- Closes the opening in a mower's nose, guides the dock's prongs in, and carries two charging contacts.
- Datum: on the ground, midway between its two fixing points; x ahead, y left.
- Fixing: 3.9 mm screws from below at (0, ±45), into a floor whose underside is at z = 97 mm.
- Shell opening, half outline (y, z): (0, 132), (60, 130.5), (93, 127), (106, 121), (117, 89), (111, 80), (79, 65); its edge lies 0.3 mm outside at x = 42 mm, and opens forward by 1°. From (79, 65) it runs on to (89, 43) at the shell's lower edge. The skin there is at x = 54 mm in the middle of the top and about 39 mm at the sides.
- Prongs: 20 mm wide, 6 mm thick, at y = ±70 mm, top at z = 106 mm, tips at x = 30 mm.
- Contacts: 10 mm wide leaves at z = 105.6 mm, each screwed on at (19, ±70, 117).
- A caster tube, 15.6 mm across, stands at (42, 0) from z = 104 mm up. Under it turn an 8 mm stem and, from z = 100.4 to 102 mm, a 16 mm washer. Below z = 83 mm the caster's arm and ball swing up to 69 mm from the stem's axis. Stem, washer, arm and ball drop 12 mm when the mower is lifted.
- Sun, rain, docking bumps of 65 N.
- 10,000 a year.

The prongs come in at the height of the caster's tube and washer, 52 mm to either side. One slot, 188 mm wide and 13 mm high, runs across the nose from z = 96 to 109 mm, with its back at x = 24 mm. A wedge in the middle comes forward almost to the face and passes round the tube. Flat inner walls would clear the turning washer by only 0.24 mm; 0.25 mm of play at the screws and 0.2 mm at the washer can use that up, and the caster would then rub. So the wedge's inside is hollowed to a radius of 8.8 mm about the tube's axis, over its whole height so that the washer can drop freely, which gives the washer 0.8 mm and leaves 1.5 mm of wall. The prongs enter on either side, with nearly 4 mm spare below.

ASA keeps its colour in the sun. Moulded in one piece, the face is 2.5 mm thick, thinning to 1.4 mm in the bevel over the slot, and the slot's walls are 2.1 mm, thinning to 1.5 mm at the wedge's hollow. The mould opens forward, so slot and outline taper that way. The two screw holes lie across its draw and need a slide from below.

At x = 42 mm the outline is 0.25 mm inside the nominal line, which leaves a gap of 0.55 mm to the shell. With the draft of both, the gap grows from about 0.3 mm at the widest point, where the skin is at x = 34 mm, to 0.9 mm at the top. The face stands slightly proud, so a small mismatch doesn't show.

Two ears reach back under the floor for the screws; each takes about 33 N in a docking bump. Bosses behind the face hold the contacts, whose leaves enter through windows in the slot's back wall.

The model, in CadQuery:

```python
"""Nose frame. Here x runs from the mower's rear axle, and is 448 mm more than in the brief."""

import math
import cadquery as cq

TAPER, LEAST_TAPER = 1.0, 0.6   # degrees on walls; on ribs, bosses and bores
DRAFT, LEAST_DRAFT = math.tan(math.radians(TAPER)), math.tan(math.radians(LEAST_TAPER))
SKIN_WALL = 2.5
WALL = 3.0
CLEAR_D = 4.4
SMALL_BOSS_D = 6
SMALL_PILOT_D = 2.3
WIDEST_X, STERN, BOW_FULLNESS = 290, 375, 3.5   # the hull in plan: an ellipse aft, a fuller one forward
BEAM = ((30, 174), (130, 170), (200, 163), (290, 130))   # z, half width
BOW = ((30, 508), (160, 504), (290, 455))   # z, x of the nose
SEAM_AFT = ((89, 231), (150, 201), (235, 157), (320, 118), (380, 96), (412, 88))   # x, z of the hood's lower edge
SEAM_FORE = ((434, 93), (455, 112), (480, 137), (495, 151), (506, 161), (520, 172))
RIM_FORE = (400, 43)
NOSE_TUCK = 12
TAIL = ((-84, 45), (-77, 90), (-64, 128), (-51, 155), (-41, 169), (-25, 174), (5, 174), (50, 174), (90, 174))   # x, y of the skirt
SKIRT = {-1: ((110, 175), (121, 184), (129, 204), (142, 226), (164, 239), (205, 244), (260, 246), (315, 244), (360, 240), (391, 227), (408, 202), (416, 178), (424, 165)),
         1: ((118, 177), (145, 186), (190, 193), (255, 197), (315, 198), (360, 196), (388, 189), (406, 178), (423, 164))}
BULGE_LEAN = ((340, 0), (390, 0.06), (408, 0.17), (424, 0.03))   # x, how much more the bulges' front faces lean
TAIL_X = -86
FLOOR_Z = 97
NOSE_SCREWS = ((448, 45),)
NOSE_OUTLINE = ((0, 132), (60, 130.5), (93, 127), (106, 121), (117, 89), (111, 80), (79, 65))   # y, z of the frame
NOSE_MOUTH, NOSE_PROUD = (62, 93), (0.8, 2.2)
SLOT_Y, SLOT_Z, SLOT_BACK, WEDGE_X, WEDGE_SWEEP, BEVEL_Y, BEVEL_Z = 94, (96, 109), 472, 501.6, 27, 56, 117
CONTACT_Y = 70
CONTACT_SCREW_Z = 117
SWIVEL_X, HOLLOW_R = 490, 8.8   # the caster's axis, and the hollow round its washer


def spline(rows):
    """A batten's curve through rows of (place, value), running straight on beyond its ends."""
    xs, ys = zip(*rows)
    steps = [b - a for a, b in zip(xs, xs[1:])]
    rates = [(b - a) / h for a, b, h in zip(ys, ys[1:], steps)]
    bend = [0.0] * len(xs)
    for _ in range(40):
        for i in range(1, len(xs) - 1):
            bend[i] = (6 * (rates[i] - rates[i - 1]) - steps[i - 1] * bend[i - 1] - steps[i] * bend[i + 1]) / (2 * (steps[i - 1] + steps[i]))

    def value(x):
        i = min(max(sum(place <= x for place in xs) - 1, 0), len(steps) - 1)
        h, t = steps[i], min(max(x, xs[0]), xs[-1]) - xs[i]
        start, jerk = rates[i] - h * (2 * bend[i] + bend[i + 1]) / 6, (bend[i + 1] - bend[i]) / h
        return ys[i] + t * (start + t * (bend[i] / 2 + t * jerk / 6)) + (x - xs[i] - t) * (start + t * (bend[i] + t * jerk / 2))
    return value


beam, bow, bulge_lean = spline(BEAM), spline(BOW), spline(BULGE_LEAN)
seam_aft, seam_fore = spline(SEAM_AFT), spline(SEAM_FORE)


def spread(first, last, count):
    return [first + (last - first) * i / (count - 1) for i in range(count)]


def polar(radius, angle, centre=(0, 0)):
    return centre[0] + radius * math.cos(math.radians(angle)), centre[1] + radius * math.sin(math.radians(angle))


def ease(t):
    t = min(max(t, 0), 1)
    return t * t * (3 - 2 * t)


def shifted(points, by):
    """A closed line in plan, moved sideways to its right."""
    out = []
    for i, (x, y) in enumerate(points):
        a, b = points[i - 1], points[(i + 1) % len(points)]
        out.append((x + by * (b[1] - a[1]) / math.dist(a, b), y - by * (b[0] - a[0]) / math.dist(a, b)))
    return out


def seam_z(x):
    return max(seam_aft(x), seam_fore(x))


def hull_radius(bearing, z):
    c, s = polar(1, bearing)
    length, n = (bow(z) - WIDEST_X, BOW_FULLNESS) if c > 0 else (STERN, 2)
    return (abs(c / length) ** n + abs(s / beam(z)) ** n) ** (-1 / n)


def hull_point(bearing, z):
    return polar(hull_radius(bearing, z), bearing, (WIDEST_X, 0))


def skirt_line(z):
    """The skirt in plan at height z. Its sides lean in; the nose is tucked under, and flush with the hood along the seam."""
    nose, seam_heights = [], []
    for bearing in spread(-46, 46, 17):
        level = 120
        for _ in range(12):
            level = (level + seam_z(hull_point(bearing, level)[0])) / 2
        nose.append(hull_point(bearing, level))
        seam_heights.append(level)
    right, left = [(x, -y) for x, y in TAIL + SKIRT[-1]], list(TAIL + SKIRT[1])[::-1]
    line, first = [(TAIL_X, 0), *right, *nose, *left], 1 + len(right)
    outward = shifted(line, 1)

    def tuck(height):
        t = (165 - height) / (165 - RIM_FORE[1])
        return NOSE_TUCK * (0.35 * t + 0.8 * max(t, 0) ** 2)
    points = []
    for i, ((x, y), (u, v)) in enumerate(zip(line, outward)):
        lean = DRAFT * (z - RIM_FORE[1]) + max(bulge_lean(x), 0) * (x > BULGE_LEAN[0][0]) * 70 * math.tanh((z - RIM_FORE[1]) / 70)
        if first <= i < first + len(nose):
            lean = (0.45 + 0.55 * ease((x - 428) / 25)) * (tuck(z) - tuck(seam_heights[i - first]))
        points.append((x - (u - x) * lean, y - (v - y) * lean))
    return points


def polygon(corners):
    return cq.Wire.makePolygon([cq.Vector(*p) for p in corners], close=True)


def between(*sections):
    """A flat-faced solid through polygons that have the same number of corners."""
    sides = [(a[i - 1], a[i], b[i], b[i - 1]) for a, b in zip(sections, sections[1:]) for i in range(len(a))]
    faces = [cq.Face.makeFromWires(polygon(corners)) for corners in (sections[0], *sides, sections[-1])]
    return cq.Solid.makeSolid(cq.Shell.makeShell(faces))


def grown(corners, by):
    """A polygon with each side moved outward."""
    corners, out = [cq.Vector(*p) for p in corners], []
    turn = math.copysign(1, sum(a.cross(b).z for a, b in zip(corners, corners[1:] + corners[:1])))
    for a, b, c in zip(corners[-1:] + corners, corners, corners[1:] + corners[:1]):
        before, after = ((q - p).normalized().cross(cq.Vector(0, 0, turn)) for p, q in ((a, b), (b, c)))
        out.append(b + (before + after) * (by / (1 + before.dot(after))))
    return out


def raised(outline, root, tip):
    """Raises a flat outline of (y, z) from root to tip along x; it narrows on the way."""
    narrowed = outline.offset2D(-abs(tip - root) * LEAST_DRAFT, "intersection")[0]
    ends = [wire.moved(cq.Location(cq.Plane.named("YZ", (x, 0, 0)))) for wire, x in ((outline, root), (narrowed, tip))]
    return cq.Workplane(obj=cq.Solid.makeLoft(ends))


def both_sides(*places):
    return [(x, side * y) for x, y in places for side in (-1, 1)]


def nose_opening(grow):
    """The nose frame's outline seen from ahead, as (y, z)."""
    half = [NOSE_MOUTH, *NOSE_OUTLINE[::-1]]
    corners = grown([*half, *((-y, z) for y, z in half[-2::-1])], grow)
    outline = cq.Workplane("XY").moveTo(corners[0].x, corners[0].y)
    for before, corner, after in zip(corners, corners[1:], corners[2:]):
        radius = 0
        for low, high, zone_radius in ((129, 140, 400), (124, 129, 20), (100, 124, 10), (75, 92, 6)):
            if low < corner.y - grow < high and (abs(corner.x) > 100 or corner.y > 100):
                radius = zone_radius
        if not radius:
            outline = outline.lineTo(corner.x, corner.y)
            continue
        back, ahead = (before - corner).normalized(), (after - corner).normalized()
        half_angle = back.getAngle(ahead) / 2
        start, end = (corner + way * (radius / math.tan(half_angle)) for way in (back, ahead))
        middle = corner + (back + ahead).normalized() * (radius / math.sin(half_angle) - radius)
        outline = outline.lineTo(start.x, start.y).threePointArc((middle.x, middle.y), (end.x, end.y))
    return outline.lineTo(corners[-1].x, corners[-1].y).close().val()


NOSE_DRAW = (450, 530)


def nose_x(y, z):
    """The nose frame's face: a little proud of the shell, and more upright in the middle."""
    line = tuple((round(v, 3), round(u, 3)) for u, v in skirt_line(z) if u > 440)
    return spline(line)(y) + NOSE_PROUD[0] + NOSE_PROUD[1] * ease((NOSE_OUTLINE[0][1] + 4 - z) / 40) * ease((114 - abs(y)) / 95)


def behind_nose(inset):
    wires = []
    for z in spread(55, 140, 7):
        ys = spread(-126, 126, 15)
        line = [(nose_x(y, z) - inset * math.hypot(1, nose_x(y + 0.5, z) - nose_x(y - 0.5, z)), y) for y in ys]
        wires.append(
            cq.Workplane("XY", origin=(0, 0, z))
            .spline(line, parameters=list(range(len(line))))
            .lineTo(430, ys[-1])
            .lineTo(430, ys[0])
            .close()
            .val()
        )
    return cq.Solid.makeLoft(wires)


def dock_slot(grow):
    """The slot for the dock's prongs, parted by a wedge that hides the caster's stem."""
    sweep = math.radians(WEDGE_SWEEP)
    back, apex, front = SLOT_BACK - grow, WEDGE_X - grow / math.cos(sweep), NOSE_DRAW[1]
    lean = (front - SLOT_BACK) * LEAST_DRAFT
    corner = (apex - back) / math.tan(sweep)
    wide = grow + lean / 2
    side, low, high = SLOT_Y + wide, SLOT_Z[0] - wide, SLOT_Z[1] + wide
    wedge = (
        cq.Workplane("XY", origin=(0, 0, SLOT_Z[0] - 10))
        .polyline([(back - 1, -corner - 1 / math.tan(sweep)), (apex, 0), (back - 1, corner + 1 / math.tan(sweep))])
        .close()
        .extrude(SLOT_Z[1] - SLOT_Z[0] + 20)
    )
    return raised(polygon([(-side, low), (side, low), (side, high), (-side, high)]), front, back).cut(wedge)


CONTACT_X, CONTACT_Z = SLOT_BACK - 5, SLOT_Z[1] - 3.4

cheek = [NOSE_OUTLINE[-1], NOSE_MOUTH, (NOSE_MOUTH[0] + 1, SLOT_Z[0] - 1.5), (NOSE_MOUTH[0] + 2.2, SLOT_Z[0] - 1.5), (NOSE_OUTLINE[-1][0] + 2.6, NOSE_OUTLINE[-1][1] + 1.6)]

# what stands on the back of the face
hollow = (   # the caster's washer turns and drops inside the wedge
    cq.Workplane("XY", origin=(SWIVEL_X, 0, SLOT_Z[0] - 10))
    .circle(HOLLOW_R)
    .extrude(SLOT_Z[1] - SLOT_Z[0] + 20)
)
behind = dock_slot(2.1).cut(hollow)
for side in (-1, 1):
    behind = behind.union(raised(polygon([(side * (y + 0.6), z + 0.3) for y, z in cheek]), 505, SLOT_BACK))
for side in (-1, 1):
    length = 505 - CONTACT_X
    behind = behind.union(cq.Workplane(obj=cq.Solid.makeCone(
        SMALL_BOSS_D / 2 + LEAST_DRAFT * length, SMALL_BOSS_D / 2, length,
        cq.Vector(505, side * CONTACT_Y, CONTACT_SCREW_Z), cq.Vector(-1, 0, 0))))

room = cq.Workplane(obj=behind_nose(SKIN_WALL)).cut(behind)
frame = (
    raised(nose_opening((490 - NOSE_DRAW[0]) * LEAST_DRAFT - 0.25), *NOSE_DRAW)
    .intersect(cq.Workplane(obj=behind_nose(0)))
    .cut(room)
)

for x, y in both_sides(*NOSE_SCREWS):   # ears under the chassis
    ear = between(*([(at, y + dy * half, z) for dy, z in ((-1, FLOOR_Z - WALL - more), (1, FLOOR_Z - WALL - more), (1, FLOOR_Z + more), (-1, FLOOR_Z + more))]
                    for at, half, more in ((x - 6, 6, 0), (SLOT_BACK - 4, 8, 0), (SLOT_BACK + 11, 9, 15 * LEAST_DRAFT))))
    frame = frame.union(cq.Workplane(obj=ear))

frame = frame.cut(dock_slot(0))

bevel = cq.Solid.makeLoft([
    polygon([(nose_x(y, z) + dx, y, z) for z, dx in ((SLOT_Z[1] - 1, 3), (SLOT_Z[1] - 1, 2.4 * (y / BEVEL_Y) ** 8 - 1.7), (BEVEL_Z + 3, 2.4 * (y / BEVEL_Y) ** 8 + 0.6), (BEVEL_Z + 3, 4))])
    for y in spread(-BEVEL_Y, BEVEL_Y, 13)
])
frame = frame.cut(cq.Workplane(obj=bevel))

screw_holes = (
    cq.Workplane("XY", origin=(0, 0, FLOOR_Z - WALL))
    .pushPoints(both_sides(*NOSE_SCREWS))
    .circle(CLEAR_D / 2)
    .extrude(WALL)
)
frame = frame.cut(screw_holes)

# Drafted holes for thread-forming screws, with a lead-in; they measure SMALL_PILOT_D at 6 deep.
deep = 14
wide = SMALL_PILOT_D / 2 + 5.7 * LEAST_DRAFT
for side in (-1, 1):
    pilot = (
        cq.Workplane("XY", origin=(CONTACT_X, side * CONTACT_Y, CONTACT_SCREW_Z))
        .polyline([(-0.2, 0), (-0.2, wide + 0.5), (0.3, wide), (deep, wide - (deep - 0.3) * LEAST_DRAFT), (deep, 0)])
        .close()
        .revolve(360, (0, 0, 0), (1, 0, 0))
    )
    pocket = (
        cq.Workplane("XY")
        .box(3.5, 2 * 5.3, 0.8 + 2.6, centered=(False, True, False))
        .translate((SLOT_BACK - 3, side * CONTACT_Y, CONTACT_Z - 0.8))
    )
    frame = frame.cut(pilot).cut(pocket)

result = frame
```
